This is the right wall of a tracked mower's welded hull; 300 a year, used outdoors. Datum: inner face x = 0 (outward positive), y forward from mid-length, z up from the ground.

- End sheets and floor meet its edge along (y, z): (528, 176), (650, 307), (650, 398), (558, 497); (-564, 497), (-598, 465), (-598, 276), (-498, 176).
- The track frame's shelf and three gussets are welded outside, at z 177 to 287. They bring 1.6 kN, 83 mm out. A 3 mm doubler is welded outside too, within y -440 to 430 and z 268 to 356; the first and third jig pins pass through it.
- Drive at (-513, 335): 55 mm pilot; four M8 on an 80 mm circle, the first 29° above forward; 1.7 kN pull, 83 mm out; a tie beam between the two gearboxes, inside the hull, takes its moment. Its 16 mm oil plug, in a grommet for a 24 mm hole: (-480.5, 448.4).
- Lid inside: M6 at z 486, y -512, -272, -8, 238, 527.
- M5: (-275, 426), (-275, 444). M4: (-282, 199), (-282, 216). Clip, 6.5 mm hole: (591, 397).
- Jig pins, 12 mm: (408, 305), (408, 190), (-182, 308).
- The track outside reaches z 465.

Almost everything here is an outline and a set of holes, so one laser-cut blank of 3 mm S235 does the work, with no tooling to pay off over 300 a year. The loads arrive 83 mm outside the plate, but the shelf, gussets and doubler spread the track frame's along it, and the tie beam takes the drive's 1.7 kN x 83 mm = 141 N m, so the sheet can stay thin.

The top edge is free until the lid is on. I fold it outward into a 35 mm ledge, which stiffens it. Outward is the free side: the lid fits inside, and the ledge's underside at z 500 passes 35 mm above the track. The ledge also has three 8 mm holes.

The lid's M6 screws get 7.5 mm holes, because a welded hull is never quite true. The drive's pilot gets 55.5 mm and its M8 screws 9 mm. All holes are cut with the outline, so the drive, the lid and the jig pins share one reference. The plate is welded in and powder coated with the hull.

The part in CadQuery (millimetres):

```python
"""Right side plate."""

import math
import cadquery as cq

THIN = 2
SHEET = 3
CLEAR = {3: 3.4, 4: 4.5, 5: 5.5, 6: 6.6, 8: 9, 10: 11}  # clearance holes
WIDE = {5: 6.6, 6: 7.5}  # clearance holes that take up a weldment's error
HULL_IN = 525
HULL_BOTTOM, LEDGE_TOP = 176, 503
HULL_TOP = LEDGE_TOP - 2 * SHEET
NOSE_Y, REAR_Y = 650, -600
NOSE_LINE = [(528, HULL_BOTTOM), (NOSE_Y, 307), (NOSE_Y, 398), (558, HULL_TOP)]
REAR_LINE = [(-564, HULL_TOP), (REAR_Y + THIN, 465), (REAR_Y + THIN, 276), (-498, HULL_BOTTOM)]
LEDGE_OUT, LEDGE_Y = 560, (-540, 555)
LEDGE_HOLE_X, LEDGE_HOLES = 546, (-495, 15, 513)
JIG_HOLES, JIG_HOLE_D = [(408, 305), (408, 190), (-182, 308)], 12
LID_SCREW_Z, LID_SCREW_Y = 486, (-512, -272, -8, 238, 527)
PUSH_CLIP_AT, PUSH_CLIP_HOLE = (591, 397), 6.5
SPROCKET_Y = -513
SPROCKET_Z = 335
DRIVE_BEARING = (30, 55, 13)  # 6006
FLANGE_PCD = 80
GEAR_OFFSET = 118
GEAR_LEAN = 16
PLUG_HOLE = 24
PAD_SCREWS = [(-282, 199), (-282, 216)]
SADDLE_SCREWS = [(-275, 426), (-275, 444)]


def polar(r, angle, about=(0, 0)):
    return about[0] + r * math.cos(math.radians(angle)), about[1] + r * math.sin(math.radians(angle))


def bolt_circle(pcd, turn=45, about=(0, 0)):
    return [polar(pcd / 2, turn + 90 * k, about) for k in range(4)]


GEAR_ANGLE = 90 - GEAR_LEAN
MOTOR_AT = polar(GEAR_OFFSET, GEAR_ANGLE, (SPROCKET_Y, SPROCKET_Z))

plate = cq.Workplane("YZ").polyline([*NOSE_LINE, *REAR_LINE]).close().extrude(SHEET)

# The folded ledge: inner bend radius SHEET, outer 2 * SHEET
ledge = (
    cq.Workplane("XZ", origin=(0, LEDGE_Y[0], 0))
    .moveTo(LEDGE_OUT - HULL_IN, LEDGE_TOP)
    .lineTo(2 * SHEET, LEDGE_TOP)
    .tangentArcPoint((0, HULL_TOP), relative=False)
    .lineTo(0, HULL_TOP - 10)
    .lineTo(SHEET, HULL_TOP - 10)
    .lineTo(SHEET, HULL_TOP)
    .tangentArcPoint((2 * SHEET, LEDGE_TOP - SHEET), relative=False)
    .lineTo(LEDGE_OUT - HULL_IN, LEDGE_TOP - SHEET)
    .close()
    .extrude(-(LEDGE_Y[1] - LEDGE_Y[0]))
)
plate = plate.union(ledge)

plate = plate.cut(
    cq.Workplane("XY", origin=(0, 0, HULL_TOP))
    .pushPoints([(LEDGE_HOLE_X - HULL_IN, y) for y in LEDGE_HOLES])
    .circle(8 / 2)
    .extrude(LEDGE_TOP - HULL_TOP)
)

for d, spots in (
    (WIDE[6], [(y, LID_SCREW_Z) for y in LID_SCREW_Y]),
    (DRIVE_BEARING[1] + 0.5, [(SPROCKET_Y, SPROCKET_Z)]),
    (CLEAR[8], bolt_circle(FLANGE_PCD, GEAR_ANGLE + 45, (SPROCKET_Y, SPROCKET_Z))),
    (PLUG_HOLE, [MOTOR_AT]),
    (JIG_HOLE_D, JIG_HOLES),
    (CLEAR[5], SADDLE_SCREWS),
    (CLEAR[4], PAD_SCREWS),
    (PUSH_CLIP_HOLE, [PUSH_CLIP_AT]),
):
    plate = plate.cut(cq.Workplane("YZ").pushPoints(spots).circle(d / 2).extrude(SHEET))

result = plate
```
